Front cover over the electronics of a robot, flush with its 1.2 mm steel cabinet. Heights are from the floor, in mm.

- The cabinet's front is 268 wide. A chamfer turns back by 40° at each side, with an 8 mm inside bend.
- The opening runs from 365 to 700 high, across the front and 93 along each chamfer, with corners of radius 20.
- M4 nuts wait behind both chamfers, 77 from the bend and 683 high. The lower edge is held by a tongue joined to the cover's inside.
- A camera's nose, 53.6 × 19.6, looks out at the middle, 659 high.
- On each chamfer, two 11 mm sonar horns stand 21 apart, centred 40 from the bend and 655 high.
- A hand may push on the front with 100 N.
- 120 a year, painted to match.

To look like one skin with the cabinet, the hatch is made like it: 1.2 mm DC01 sheet, laser-cut, bent twice and powder-coated.

It is 1 mm smaller than the opening on every side, so it is 333 mm high and runs 92 mm along each chamfer. The corner radius shrinks with it to 19 mm, which keeps the seam even. The bends have the cabinet's 8 mm radius.

They also stiffen the flat front. A 100 N push, spread over the height less the window and carried from bend to bend, gives 100 × 268 / 4 / 75 = 89 MPa.

Only two screws go through the hatch, in 5.5 mm holes near the upper corners. The wide holes allow for error in the bends.

The window is 54 × 20 mm and the sonar holes are 11.5 mm, 0.4 and 0.5 mm over what passes through them before coating. All are cut in the flat, clear of the bends.

Powder 0.06 to 0.1 mm thick on the cut edges narrows each opening by 0.12 to 0.2 mm. The window still passes the camera's nose, and the sonar holes keep at least 0.3 mm. Cut at 11.2 mm, they would keep 0.08 mm at best, too little for two horns on one case.

CAD program (build123d, mm):

```python
"""Hatch."""

from build123d import *

FRONT, REAR, SIDE = 243, -210, 238
FRONT_HALF, SIDE_FRONT = 134, 156
REAR_CUT = 46
SKIN, CORNER_R = 1.2, 8
SONAR_PITCH = 21
HATCH_SONAR_D = 11
HATCH_Z, HATCH_WING, HATCH_R, HATCH_GAP = (365, 700), 93, 20, 1
HATCH_SCREW, TONGUE_Z = (77, 683), 339  # from the front corner, and high
HATCH_SONAR = (40, 655)
WINDOW, WINDOW_Z = (54, 20), 659
WIDE = {3: 4, 4: 5.5, 5: 6.6, 8: 10}
SIDES = (1, -1)
X = Vector(1, 0, 0)
Z = Vector(0, 0, 1)
PLAN = [(REAR, REAR_CUT - SIDE), (REAR + REAR_CUT, -SIDE), (SIDE_FRONT, -SIDE), (FRONT, -FRONT_HALF)]
PLAN += [(x, -y) for x, y in PLAN[::-1]]


def facing(at, way, across=None):
    """A place whose z points along way; its x is level, and its y upward on a wall."""
    way = Vector(way).normalized()
    return Plane(at, across or (Z.cross(way) if abs(way.Z) < 0.999 else X), way).location


def on_wall(start, end, along, z):
    """A place on the outside of the wall between two corners of the plan, the middle if along is None."""
    a, b = Vector(*start), Vector(*end)
    way = (b - a).normalized()
    out = way.cross(Z) if way.cross(Z).dot(a) > 0 else Z.cross(way)
    return facing(((a + b) / 2 if along is None else a + way * along) + Z * z, out)


def front_chamfer(side, along, z):
    return on_wall((FRONT, side * FRONT_HALF), (SIDE_FRONT, side * SIDE), along, z)


def shifted(points, by, closed=False):
    """A polyline moved to its left."""
    spots = [Vector(*p) for p in points]
    ends = spots[-1:] + spots + spots[:1] if closed else spots
    lefts = [Z.cross((b - a).normalized()) for a, b in zip(ends, ends[1:])]
    lefts = lefts if closed else [lefts[0], *lefts, lefts[-1]]
    return [tuple(p + (a + b) * (by / (1 + a.dot(b))))[:2] for p, a, b in zip(spots, lefts, lefts[1:])]


def bent(points, t, r):
    """The section of a sheet that lies left of a polyline, with the inside radius r at its bends."""
    other = shifted(points, t)
    with BuildSketch() as section:
        Polygon(*points, *other[::-1], align=None)
        for a, b, c, twin in zip(points, points[1:], points[2:], other[1:]):
            left = (Vector(*b) - Vector(*a)).cross(Vector(*c) - Vector(*b)).Z > 0
            for corner, radius in ((b, r + t * left), (twin, r + t * (not left))):
                fillet(section.vertices().sort_by_distance((*corner, 0))[0], radius)
    return section.sketch


def pair(place):
    """The places of a sonar's sender and receiver."""
    return [place * Pos(k * SONAR_PITCH / 2, 0) for k in SIDES]


HATCH_SCREWS = [*(front_chamfer(side, *HATCH_SCREW) for side in SIDES), facing((FRONT, 0, TONGUE_Z), X)]
HATCH_SONARS = [front_chamfer(side, *HATCH_SONAR) for side in SIDES]


def hatch_block(less, out, t):
    """The hatch's outline, less a gap."""
    ends = [tuple(front_chamfer(side, HATCH_WING - less, 0).position)[:2] for side in (-1, 1)]
    z0, z1 = HATCH_Z[0] + less, HATCH_Z[1] - less
    with BuildPart() as block:
        extrude(Plane.XY.offset(z0) * bent(shifted([ends[0], PLAN[3], PLAN[4], ends[1]], -out), t, CORNER_R + SKIN + out - t), amount=z1 - z0)
        corners = block.edges().filter_by(lambda e: abs(e.length - t) < 0.01).sort_by(Axis.X)[:4]
        fillet(corners, HATCH_R - less)
    return block.part


with BuildPart() as hatch:
    add(hatch_block(HATCH_GAP, 0, SKIN))
    for places, d in ((HATCH_SCREWS[:2], WIDE[4]), ([spot for place in HATCH_SONARS for spot in pair(place)], HATCH_SONAR_D + 0.5)):  # powder takes up to 0.2
        with Locations(*places):
            Hole(d / 2, 2 * SKIN)
    with BuildSketch(Plane(facing((FRONT, 0, WINDOW_Z), X))):
        RectangleRounded(*WINDOW, 2)
    extrude(amount=-SKIN, mode=Mode.SUBTRACT)

result = hatch.part
```
